- Closes the outlet box on a solar panel and holds its circuit board down.
- Datum: box centre on the joint plane, which is also the board's top face; z outward, sockets toward -y.
- The base's rim is 90 x 62.5 mm, corners R6, with a ledge that takes a lip up to 1.2 mm thick and 1.5 mm deep, starting 1.2 mm in from the outside.
- Board: 84 x 57 mm, corners R4, on posts at (±36.5, ±22.5). Screws are 2.2 x 9.5 mm, head 4.2 mm, and need at least 6 mm in the posts. The board is 1.6 mm thick.
- Parts at the -y wall (x, height): USB-A -21, 7.1; lamp -6.5, 3.6; USB-C 5.5, 3.3; barrel socket 23, 11.1 mm. Allow 1 mm above each.
- USB-C plug bodies: 12.35 x 6.5 mm. Under that socket the base's rim has a recess for them, 14.2 mm wide, 1.5 mm in from the outside and 2 mm down from the joint. Behind it a sill 9.6 mm wide, from 1.5 to 2.4 mm in, stands up to the joint, so the lip must be open there.
- Room: z up to 18.
- Warm electronics, outdoors, air to 65 °C.
- 20,000 a year; moulds without slides.

Warm electronics call for a flame-retardant plastic, so the cover is moulded in PC-ABS V0. The barrel socket sets the height. The roof's inside is 12.4 mm above the board, 1.3 mm over that socket, and with a 2 mm roof the cover stands 14.4 mm high.

Each socket opening is a notch that runs down to the joint, so the core can form it by shutting against the cavity. Those faces slide on each other, hence 3 degrees of draft on the notches and walls. Round the USB-C notch a shallow recess, 13.2 mm wide and reaching 5.2 mm above the joint, lets the plug body in.

Four screw wells reach down to the board and clamp it on its posts. Under each head is 1.7 mm of plastic, so the screw has 9.5 - 1.7 - 1.6 = 6.2 mm in the post. A lip 1 mm thick and 1.5 mm deep locates the cover with 0.2 mm of play. The notches run on down through the lip, which makes room for the sill under the USB-C socket.

The part in FreeCAD (millimetres):

```python
"""Box cover. Its rim shuts on the base's, and its four wells hold the regulator board on the posts.

Here z starts at the base's underside, so the joint plane, the brief's datum, is at z = 9.6.
"""

from math import radians, tan

import FreeCAD as App
import Part
from FreeCAD import Vector

WALL = 2
DRAFT = 1
POCKET_R = 0.8
CLEAR_D = 2.7
WELL_BOSS_D = 7.4
WELL_D = 4.8
BOX_L = 90
BOX_W = 62.5
BOX_H = 24
BOX_R = 6
BOX_EDGE_R = 3
BOX_WALL = 2.4
PCB_T = 1.6
PCB_Z = 8
JOINT_Z = PCB_Z + PCB_T
LIP_H = 1.5
LIP_T = 1
BOX_SEAT_Z, POST_PITCH_X, POST_PITCH_Y = JOINT_Z + 1.7, 73, 45
BOX_SCREWS = [(i * POST_PITCH_X / 2, j * POST_PITCH_Y / 2) for i in (-1, 1) for j in (-1, 1)]
SHUT_OFF, ROOF_R = 3, 0.7  # draft of the cover's walls and socket notches, and the blend under its roof
PORT_ROOM = 1
PORTS = {"USB-A": (-21, 15.4, 7.1 + PORT_ROOM, 0.5),  # USB type A receptacle, mouth 12.5 x 5.1
         "lamp": (-6.5, 3.8, 3.6 + PORT_ROOM, 1.7),  # 3 mm LED
         "USB-C": (5.5, 9.8, 3.3 + PORT_ROOM, 0.8),  # USB type C receptacle, mouth 8.34 x 2.56
         "DC": (23, 9.8, 11.1 + PORT_ROOM, 0.5)}  # 5.5 x 2.1 barrel socket
PLUG_W = 13.2
PLUG_H = 5.2
PLUG_DEPTH = 1.5


def edges_at(body, z):
    return [edge for edge in body.Edges if abs(edge.CenterOfMass.z - z) < 0.01]


def drafted(places, z, diameter, height, angle=DRAFT):
    """Bosses, or the pins that core holes: the diameter holds at z and grows over the height."""
    end_radius = diameter / 2 + height * tan(radians(angle))
    return [Part.makeCone(diameter / 2, end_radius, height, Vector(x, y, z)) for x, y in places]


def box_outline(z, inset=0):
    x, y = BOX_L / 2 - BOX_R, BOX_W / 2 - BOX_R
    centres = [(x, y), (-x, y), (-x, -y), (x, -y)]
    arcs = [
        Part.makeCircle(BOX_R - inset, Vector(cx, cy, z), Vector(0, 0, 1), 90 * i, 90 * (i + 1))
        for i, (cx, cy) in enumerate(centres)
    ]
    edges = []
    for i, arc in enumerate(arcs):
        side = Part.LineSegment(arcs[i - 1].Vertexes[-1].Point, arc.Vertexes[0].Point)
        edges += [side.toShape(), arc]
    return Part.Wire(edges)


def box_block(height, inset=0):
    """A block on the joint plane whose walls lean in by the shut-off draft."""
    lean = height * tan(radians(SHUT_OFF))
    return Part.makeLoft(
        [box_outline(JOINT_Z, inset), box_outline(JOINT_Z + height, inset + lean)], True, True
    )


def lip_block(inset):
    return Part.Face(box_outline(JOINT_Z - LIP_H, inset)).extrude(Vector(0, 0, LIP_H))


def notch(x, width, height, radius, depth):
    """An opening in the cover's front wall, open toward the joint."""
    top = height + LIP_H
    foot = width / 2 + top * tan(radians(SHUT_OFF))
    corners = [(-foot, 0), (foot, 0), (width / 2, top), (-width / 2, top), (-foot, 0)]
    outline = Part.makePolygon([Vector(x + u, -BOX_W / 2, JOINT_Z - LIP_H + v) for u, v in corners])
    body = Part.Face(outline).extrude(Vector(0, depth, 0))
    upper = [edge for edge in edges_at(body, JOINT_Z + height) if edge.BoundBox.XLength < 0.01]
    return body.makeFillet(radius, upper)


def port_openings():
    openings = [notch(PORTS["USB-C"][0], PLUG_W, PLUG_H, POCKET_R, PLUG_DEPTH)]
    for port in PORTS.values():
        openings.append(notch(*port, 2 * WALL))
    return openings


roof = BOX_H - WALL
cover = box_block(BOX_H - JOINT_Z)
cover = cover.makeFillet(BOX_EDGE_R, edges_at(cover, BOX_H))
cover = cover.fuse(lip_block(BOX_WALL - LIP_T))
cover = cover.cut(lip_block(BOX_WALL))
cover = cover.cut(box_block(roof - JOINT_Z, BOX_WALL))
cover = cover.fuse(drafted(BOX_SCREWS, JOINT_Z, WELL_BOSS_D, roof - JOINT_Z))
cover = cover.makeFillet(ROOF_R, edges_at(cover, roof))
cover = cover.cut(drafted(BOX_SCREWS, BOX_SEAT_Z, WELL_D, BOX_H - BOX_SEAT_Z))
cover = cover.cut([Part.makeCylinder(CLEAR_D / 2, BOX_H, Vector(x, y, 0)) for x, y in BOX_SCREWS])
for opening in port_openings():
    cover = cover.cut(opening)

result = cover
Part.show(result)
```
